We need the upright edge wall of a floor turntable, in pieces that together close the circle. It holds up the outer edge of the floor plates and ties the ends of the frame's ribs, which will be cut to meet it.

Heights count down from the underside of the floor plates, radii from the table's axis.
- Floor plates of 10 mm S235 reach radius 1,050 mm; a fixed kerb stands at 1,057 mm.
- Below, at 170 mm, lies a flat ring from radius 940 to 1,046 mm, to which the wall is joined.
- Two parallel rails, 696.5 mm each side of the axis, run out through the wall at four places. Their feet are 80 mm wide, with the underside at 70 mm. The floor plates stop short of each rail, at 640 and 752 mm from the axis.
- Between these edges a cart's wheel flanges and a filler strip also pass through the wall's circle, from 645 to 750 mm from the axis and down to 12 mm.
- A hand truck's wheel may put 2,000 N on the edge.
- Damp, washed floor. Enough for 50 tables a year.

Four equal quarters make the circle, each laser-cut flat from 8 mm S235 and then rolled to an inside radius of 1,032 mm. The outside, at 1,040 mm, stays 17 mm clear of the kerb and leaves a 6 mm ledge on the ring below for the weld.

The wall is 170 mm high and fills the space between ring and floor plates. Each quarter has a notch 73 mm deep, down to 3 mm below the underside of the rail's foot. The rails cross a few degrees to one side of a quarter's middle, and to the other side in the next quarter. A central notch of 18 degrees, about 325 mm long, clears both, with the flanges and strips beside them, so one piece serves all four places.

Below the notch 97 mm of wall remains. With 2,000 N in the middle of that length it sees 2,000 x 325 / 4 / 12,500 = 13 MPa.

Over the notch the wall doesn't hold up the floor plates, and a wheel there bears on their free corners. The sharpest, on the outer side of each rail, has 44 degrees at its tip, and the plate's round edge narrows it further. At the notch's end, about 140 mm from the tip, it is 0.73 times as wide as that distance. With 2,000 N on the tip it sees 2,000 x 6 / (0.73 x 10 x 10) = 164 MPa there, below the 235 MPa at which S235 yields.

The 3 mm under the rail's foot are there for the wall's height after rolling and welding. A notch only 70 mm deep leaves no gap, and a wall that stands slightly high then lifts the rail off its seats.

The part in CadQuery (millimetres):

```python
"""Rim."""

import cadquery as cq

RAIL_H = 80
TOP_T = 10
GIRDER = (160, 80, 8, 16)
RAIL_PAD = (160, 60, 20)
FRAME_Z = -RAIL_H - RAIL_PAD[2] - GIRDER[1]
RIB_H = -TOP_T - FRAME_Z
RIM_R, RIM_T, RAIL_NOTCH = 1032, 8, 18  # the notch in degrees
RAIL_GAP = 3  # between the rail's foot and the notch's floor


def outline(points, plane="XZ"):
    """A closed outline; on the XZ plane its points are (radius, height)."""
    return cq.Workplane(plane).polyline(points).close()


radius = RIM_R
thickness = RIM_T
height = RIB_H

wall = [(radius, 0), (radius + thickness, 0)]
part = (
    outline(wall + [(radius + thickness, -height), (radius, -height)])
    .revolve(90, (0, 0, 0), (0, 1, 0))
    .rotate((0, 0, 0), (0, 0, 1), -45)
)
notch = (
    outline([(radius - 5, 0), (radius + 20, 0), (radius + 20, TOP_T - RAIL_H - RAIL_GAP), (radius - 5, TOP_T - RAIL_H - RAIL_GAP)])
    .revolve(RAIL_NOTCH, (0, 0, 0), (0, 1, 0))
    .rotate((0, 0, 0), (0, 0, 1), -RAIL_NOTCH / 2)
)

result = part.cut(notch)
```
